Six suction cups in a line need one carrier that also feeds them with vacuum. Four such lines make up the gripper of a palletizing robot, so we need 1,600 carriers a year.

Measure from the carrier's middle. The cups screw in from below at 125 mm pitch, placed evenly about the middle, each with a G1/4 stud 8 mm long. One G1/4 hose fitting goes in at the middle of one long side. From above, two M10 screws at ±250 mm hold the carrier against tube posts of 25 mm; they reach 20 mm into it.

Each cup can pull 170 N. The neighbouring carrier's middle lies 750 mm away in the same line. Air leaks cost holding force, and weight costs payload. The hall is dusty and the air may be damp.

A bar that is its own air pipe saves hoses and leaks. At this volume an extruded 6063-T6 section with the air way already in it pays. It is sawn to 680 mm, then drilled, tapped and anodised. The next rail in line stays 70 mm away.

The air way is 11.8 mm across, the core size of a G1/4 thread. So its ends need only tapping, and standard plugs close them. The last cups lie 27.5 mm from the ends, far enough that the two threads do not meet.

The section is 30 × 55 mm, with the air way 17 mm above the bottom. Cup threads 11 mm deep open into it from below, and the hose port does so from the side. The height is there for the M10 screws: their blind holes end about 27.5 mm down, and about 4.5 mm of solid metal stays between them and the vacuum.

CAD program (build123d, mm):

```python
"""Vacuum rail. x runs along it from its middle, and z = 0 is its underside."""

import math
from build123d import *

COARSE = {3: 0.5, 4: 0.7, 5: 0.8, 6: 1, 8: 1.25, 10: 1.5, 12: 1.75, 16: 2, 20: 2.5, 24: 3}
DRILL_POINT = 140
G14_D, G14_PITCH = 13.16, 1.337  # ISO 228 G1/4
BEAM_CORNER = 1
CROSS_BAR_X = (-625, -125, 125, 625)
POST_THREAD_L = 23
RAIL_L, RAIL_W, RAIL_H, RAIL_BORE, RAIL_BORE_Z = 680, 30, 55, 11.8, 17
CUP_PITCH = 125
CUPS_ON_RAIL = 6
FLIP = Rot(180, 0, 0)
RAIL_X = (CROSS_BAR_X[2] + CROSS_BAR_X[3]) / 2
RAIL_POST_SPOTS = [(x - RAIL_X, 0) for x in CROSS_BAR_X[2:]]
CUP_SPOTS = [((k - (CUPS_ON_RAIL - 1) / 2) * CUP_PITCH, 0) for k in range(CUPS_ON_RAIL)]


def half_section(points, radius=0):
    """The face in the XZ plane through (r, z) points, for a revolve about Z; corners off the axis are rounded by radius."""
    face = Face(Wire.make_polygon([(r, 0, z) for r, z in points]))
    return face.fillet_2d(radius, [v for v in face.vertices() if v.X > 0.01]) if radius else face


def spun(points, radius=0):
    with BuildPart() as solid:
        revolve(half_section(points, radius), Axis.Z)
    return solid.part


def at_each(place, spots, z=0):
    return [place * Pos(x, y, z) for x, y in spots]


def tap_drill(size, pitch=None):
    return round((size - (pitch or COARSE[size])) * 20) / 20


def drill_tip(d, angle=DRILL_POINT):
    return d / 2 / math.tan(math.radians(angle / 2)) if d <= 25 else 0


def sink(place, spots, points):
    """Cuts a turned hollow at each spot of a face; the face's z points out of the metal."""
    tool = spun(points)
    add([spot * tool for spot in at_each(place, spots)], mode=Mode.SUBTRACT)


def tapped(place, spots, size, depth, pitch=None):
    core, drilled_to = tap_drill(size, pitch), depth + 2 * (pitch or COARSE[size])
    sink(place, spots, [(0, 0), (size / 2, 0), (size / 2, -depth), (core / 2, -depth), (core / 2, -drilled_to), (0, -drilled_to - drill_tip(core))])


CENTRE = [(0, 0)]
RIGHT = Rot(90, 0, 0)
RAIL_PORT = Pos(0, -RAIL_W / 2, RAIL_BORE_Z) * RIGHT
RAIL_ENDS = [Pos(side * RAIL_L / 2, 0, RAIL_BORE_Z) * Rot(0, side * 90, 0) for side in (1, -1)]
RAIL_PORTS = [(FLIP, CUP_SPOTS), (RAIL_PORT, CENTRE), *((end, CENTRE) for end in RAIL_ENDS)]
G14_DEPTH = 11

with BuildPart() as rail:
    with BuildSketch(Plane.YZ):
        RectangleRounded(RAIL_W, RAIL_H, BEAM_CORNER, align=(Align.CENTER, Align.MIN))
        with Locations((0, RAIL_BORE_Z)):
            Circle(RAIL_BORE / 2, mode=Mode.SUBTRACT)
    extrude(amount=RAIL_L / 2, both=True)
    for face, spots in RAIL_PORTS:
        tapped(face, spots, G14_D, G14_DEPTH, G14_PITCH)
    tapped(Pos(0, 0, RAIL_H), RAIL_POST_SPOTS, 10, POST_THREAD_L)

result = rail.part
```
